This arm stops a loaded dolly at the end of a dock bar. Four per machine swing; the same piece is bolted fast in two more places. That makes 240 a year.

Everything is measured from the pivot, a 12 mm shoulder on the end face of a 40 mm square bar. A buffer with an M8 stud sits 56 inboard and takes 2.2 kN, pushing the arm off the bar's face. Shut, the arm rests on a ledge 15 below the pivot, 20 to 28 inboard. A flush proximity switch, range 3 mm, looks up from ledge height, centred 35 inboard. Open, after 95° upward, something on the arm must meet a 6 mm pin at radius 19, 45° below horizontal on the outboard side. The arm's end then stands in a passing notch of radius 20, centred 66 above the pivot and 6 outboard. Oily hall.

Bending at the pivot decides this one. The arm is 30 wide, so that it lies on the ledge 15 below its axis, and the bore takes 12.2 of that. With the extra metal of the heel about 20 mm remains. At 12 thick the modulus is 490 mm³, and 2.2 kN × 56 mm gives about 250 MPa. That is beyond S235, so it is S355, zinc-plated against the oily air.

The profile is flat and laser-cut. Its end is round, radius 15 about a point 66 from the pivot, so it stands in the notch with about 5 mm all round. The heel, 22 long, has an edge 3 mm off the radial line and meets the 6 mm pin squarely at 95°.

A relief 1.5 deep, 30 to 48 from the pivot, leaves a gap above the switch's centre that is well within its range. The buffer screws into an M8 thread right through.

The model, in FreeCAD:

```python
"""Inner latch."""

import FreeCAD as App
import Part
from FreeCAD import Vector

LATCH_SWING = 95
LATCH_W = 30
LATCH_L = 81
LATCH_PAD_X = 56
LATCH_PLAY = 0.2
PIVOT_D = 12
INNER_LATCH_T = 12
LATCH_HEEL, LATCH_RELIEF = (22, 9), (30, 48, 1.5)  # the heel's length, and how far its tip reaches off the radial line (from 3, so it is 6 wide there); the relief over the switch: from, to, depth
STOP_PIN_D = 6
STOP_PIN_ANGLE = -45

t = INNER_LATCH_T
r = LATCH_W / 2
BACK = Vector(0, 1, 0)

(heel_l, heel_w), (start, end, depth) = LATCH_HEEL, LATCH_RELIEF

# The arm, with round ends
far = r - LATCH_L
arm = Part.Wire([
    Part.LineSegment(Vector(far, -t / 2, -r), Vector(0, -t / 2, -r)).toShape(),
    Part.Arc(Vector(0, -t / 2, -r), Vector(r, -t / 2, 0), Vector(0, -t / 2, r)).toShape(),
    Part.LineSegment(Vector(0, -t / 2, r), Vector(far, -t / 2, r)).toShape(),
    Part.Arc(Vector(far, -t / 2, r), Vector(-LATCH_L, -t / 2, 0), Vector(far, -t / 2, -r)).toShape(),
])
latch = Part.Face(arm).extrude(BACK * t)

# The heel
points = [(0, STOP_PIN_D / 2), (heel_l, STOP_PIN_D / 2), (heel_l, heel_w), (0, r)]
outline = Part.makePolygon([Vector(x, -t / 2, z) for x, z in points + points[:1]])
heel = Part.Face(outline).extrude(BACK * t)
heel.rotate(Vector(0, 0, 0), Vector(0, -1, 0), STOP_PIN_ANGLE + LATCH_SWING)
latch = latch.fuse(heel).removeSplitter()

# The relief, the pivot's bore and the pad's thread
relief = Part.makeBox(end - start, t + 2, 2 * depth, Vector(-end, -t / 2 - 1, -r - depth))
pivot = Part.makeCylinder((PIVOT_D + LATCH_PLAY) / 2, t + 2, Vector(0, -t / 2 - 1, 0), BACK)
thread = Part.makeCylinder(8 / 2, t + 2, Vector(-LATCH_PAD_X, -t / 2 - 1, 0), BACK)
latch = latch.cut([relief, pivot, thread])

result = latch
Part.show(result)
```
